- The handle of a 60 mL hand dispenser: lifted to fill, pressed to dispense. It also carries the volume scale.
- Datum: the upper face of the ring below it; z upwards.
- Below: ring, 51 mm inside thread, pitch 1.5, with 9 mm of depth.
- Above: head, its face at z = 138.5, with a 53.6 mm outside thread, pitch 1.5, 4.2 mm long.
- Inside: a fixed stop flange, 49.6 mm across, passes from z = 12 to z = 133.
- Volume setter: two jaws pinch the wall with 250 N, 13 × 13 mm outside and 12 × 10 mm inside. A 4 mm bolt and 4.1 mm tongues join them through the wall. Bolt at z = 7 for 60 mL and z = 125.4 for zero; the tongues reach 5 mm below it and 5.8 mm above.
- Marks every 1 mL from 5 to 60, and zero.
- Load: 60 N at the setter, 100 N push.
- Acid splashes; steam at 121 °C. 5,000 a year.

This is a long tube with a slot, a scale and a thread at each end. Moulded in polypropylene, it comes out complete: a long core forms the inside and unscrews from the upper thread, and two slides form the outside, one of them with slot and marks. A full upper thread would trap the core: its crests would stand at 52 mm, and the core is 52.5 mm wide just below them. The crests are therefore cut back to 52.6 mm, which leaves a thread 0.5 mm deep. Over the head's 2.8 turns, the 100 N push loads it with only 0.4 MPa. The model shows both threads plain, at their crests.

The core needs 0.5° of draft. The tube therefore widens from 54.6 mm at the foot to 57 mm at the top, with an even 2.2 mm wall. Above the threaded foot, which the stop flange never reaches, the narrowest inside is 50.2 mm and passes the flange with 0.3 mm all round.

The slot is 4.4 mm wide and runs from z = 2 to 133. At 60 mL the setter's tongue rests on the slot's foot, so the largest dose has a solid stop. Elsewhere the pinch holds it. Beside the slot the inner jaw bears on 7.6 × 10 mm, which is 3.3 MPa.

Marks are 1.97 mm apart, 0.7 mm wide and 0.4 mm deep, longer at each 5 and 10 mL. Moulded in, they can't wash off.

The model, in CadQuery:

```python
"""Sleeve."""

from math import pi, radians, tan
import cadquery as cq

DRAFT = 0.5
LEAN = tan(radians(DRAFT))
RING_TOP = 319
RING_GAP = 1
SLEEVE_Z = 332
HEAD_Z = 470.5
SLIDER_Z = 339
SLEEVE_THREAD = 51
BORE = 25.4
VOLUME = 60
LEAST = 5
STROKE = round(VOLUME * 1000 / (pi * BORE**2 / 4), 1)
SLEEVE_D, SLEEVE_WALL, SLEEVE_L = 54.6, 2.2, HEAD_Z - SLEEVE_Z
SLEEVE_TOP_D = SLEEVE_D + 2 * SLEEVE_L * LEAN  # the taper is the core's draft
SLOT_W, SLOT_TOP, SLOT_FOOT, TICK_X, TICK_W, TICK_DEPTH = 4.4, 465, 5, -8.5, 0.7, 0.4
HEAD_THREAD = 53.6
HEAD_DEPTH = 0.5  # of its thread, cut back so that the mould's core can unscrew; threads are drawn plain, at their crests
HEAD_SPIGOT = 4.5

r, top, spigot, length = SLEEVE_D / 2, SLEEVE_TOP_D / 2, SLEEVE_THREAD / 2, SLEEVE_Z - RING_TOP - RING_GAP - 3
zero, seat = SLIDER_Z + STROKE - SLEEVE_Z, SLEEVE_L - HEAD_SPIGOT

body = (
    cq.Workplane("XZ")
    .polyline([
        (spigot - 2.3, -length), (spigot, -length), (spigot, 0), (r, 0), (top, SLEEVE_L),
        (HEAD_THREAD / 2 - HEAD_DEPTH, SLEEVE_L), (HEAD_THREAD / 2 - HEAD_DEPTH, seat),
        (r + seat * LEAN - SLEEVE_WALL, seat), (r - SLEEVE_WALL, 1.5), (spigot - 2.2, 1),
    ])
    .close()
    .revolve(360, (0, 0, 0), (0, 1, 0))
)

slot = cq.Workplane("XY", origin=(0, -r, SLIDER_Z - SLOT_FOOT - SLEEVE_Z)).box(
    SLOT_W, 10, SLOT_TOP - SLIDER_Z + SLOT_FOOT, centered=(True, True, False)
)

# a tick for each mL
ticks = cq.Workplane("XZ")
for ml in (0, *range(LEAST, VOLUME + 1)):
    width = 8 if ml % 10 == 0 else 5.5 if ml % 5 == 0 else 3.5
    ticks = ticks.moveTo(TICK_X - width / 2, zero - STROKE * ml / VOLUME).rect(width, TICK_W)
ticks = ticks.extrude(SLEEVE_D)

core = (
    cq.Workplane("XZ")
    .polyline([(0, 0), (r - TICK_DEPTH, 0), (top - TICK_DEPTH, SLEEVE_L), (0, SLEEVE_L)])
    .close()
    .revolve(360, (0, 0, 0), (0, 1, 0))
)

result = body.cut(slot).cut(ticks.cut(core))
```
